We need the tray that closes the belly of a small quadcopter. It carries the flight pack below and a live controller board above. Measure from the aircraft's centre, x to the right and y to the tail.

- It screws up against the guard with 2.2 mm tapping screws at (±21.5, 0) and (0, ±55).
- A sensor hood hangs from two more at (±6, -82).
- The board stands on M2 standoffs at (±12, ±10).
- The pack is 31 mm wide, 58 long and 24 high, weighs about 80 g and is centred at y = 9. A strap 12 mm wide and 1 mm thick goes round it at y = 0.
- A foam pad of 30 x 52 x 4 mm, also centred at y = 9, is glued under the tray. It keeps the pack off the heads of the standoffs' screws, which stand 1.6 mm proud there.
- Four rotor ducts at (±53.7, ±53.7) have a bore of 47.3 mm radius, which must stay open, and walls out to 49.3 mm.
- The supply plug limits the width to x = ±27.

Outdoor use, dry. Ten a year.

The tray lies between a pack and a live board, so it should insulate as well as carry. I rout it from 2 mm phenolic laminate: flat, light, and drilled in the same set-up, with no tool to pay for. The standoffs' metal screws pass through it, so the pack must never be strapped on without the foam pad over their heads.

The ducts shape the outline. I cut it back to 48.5 mm radius round each rotor, 1.2 mm behind the duct's bore, so the edge rests under the wall and never in the airflow. That leaves necks only 10.5 mm wide at y = ±53.7. The screw holes at y = ±55 are 2.6 mm, which keeps almost 4 mm of laminate at each side.

In the middle it widens to 51 mm, to reach the side screws. Two slots of 15 x 3.4 mm, centred at x = ±16.3, let the strap drop straight down the pack's flanks. The front runs on to y = -90, past the sensor hood's screws. Outer corners are rounded by 2 mm, save the two blunt ones at (±15.3, -83.3), where the front's sides meet the cut-outs for the ducts.

The part in OpenSCAD (millimetres):

```openscad
// Battery tray.

$fn = 96;

CORNERS = [[1, -1], [1, 1], [-1, 1], [-1, -1]];  // front right, rear right, rear left, front left
CLEAR_2 = 2.4;    // clearance hole diameters
CLEAR_2_2 = 2.6;
WHEELBASE = 152;
ROTOR_XY = WHEELBASE / 2 * sqrt(0.5);
ROTORS = [for (c = CORNERS) c * ROTOR_XY];
POST_X = 21.5;
TRAY_T = 2;
TRAY_X = 25.5;
TRAY_FRONT = -90;
TRAY_REAR = 60;
TRAY_DUCT_R = 48.5;
TRAY_FILLET = 2;
TRAY_SCREWS = [[POST_X, 0], [-POST_X, 0], [0, -55], [0, 55]];
FLOW_SCREWS = [[6, -82], [-6, -82]];
STRAP_SLOT = [15, 3.4];
STRAP_SLOT_X = 16.3;
CONTROLLER_HOLES = [for (c = CORNERS) [c[0] * 12, c[1] * 10]];

module round_corners(r) {
    offset(r = r) offset(delta = -r) children();
}

// Tapered nose, open wide behind the front ducts
module nose() {
    polygon([
        [-14, TRAY_FRONT], [14, TRAY_FRONT],
        [TRAY_X, -30], [2 * TRAY_X, TRAY_REAR + 10],
        [-2 * TRAY_X, TRAY_REAR + 10], [-TRAY_X, -30]
    ]);
}

// Straight strip with the four ducts cut away, running on past the nose
module waist() {
    difference() {
        translate([-TRAY_X, TRAY_FRONT - 20])
            square([2 * TRAY_X, TRAY_REAR - TRAY_FRONT + 20]);
        for (p = ROTORS)
            translate(p) circle(TRAY_DUCT_R, $fn = 360);
    }
}

// The corners where the nose meets the ducts stay sharp
module plan() {
    intersection() {
        round_corners(TRAY_FILLET) nose();
        round_corners(TRAY_FILLET) waist();
    }
}

module strap_slot() {
    hull()
        for (s = [-1, 1])
            translate([0, s * (STRAP_SLOT[0] - STRAP_SLOT[1]) / 2])
                circle(d = STRAP_SLOT[1]);
}

module tray() {
    translate([0, 0, -TRAY_T])
        linear_extrude(TRAY_T)
            difference() {
                plan();
                for (s = [-1, 1])
                    translate([s * STRAP_SLOT_X, 0]) strap_slot();
                for (p = CONTROLLER_HOLES)
                    translate(p) circle(d = CLEAR_2);
                for (p = concat(TRAY_SCREWS, FLOW_SCREWS))
                    translate(p) circle(d = CLEAR_2_2);
            }
}

tray();
```
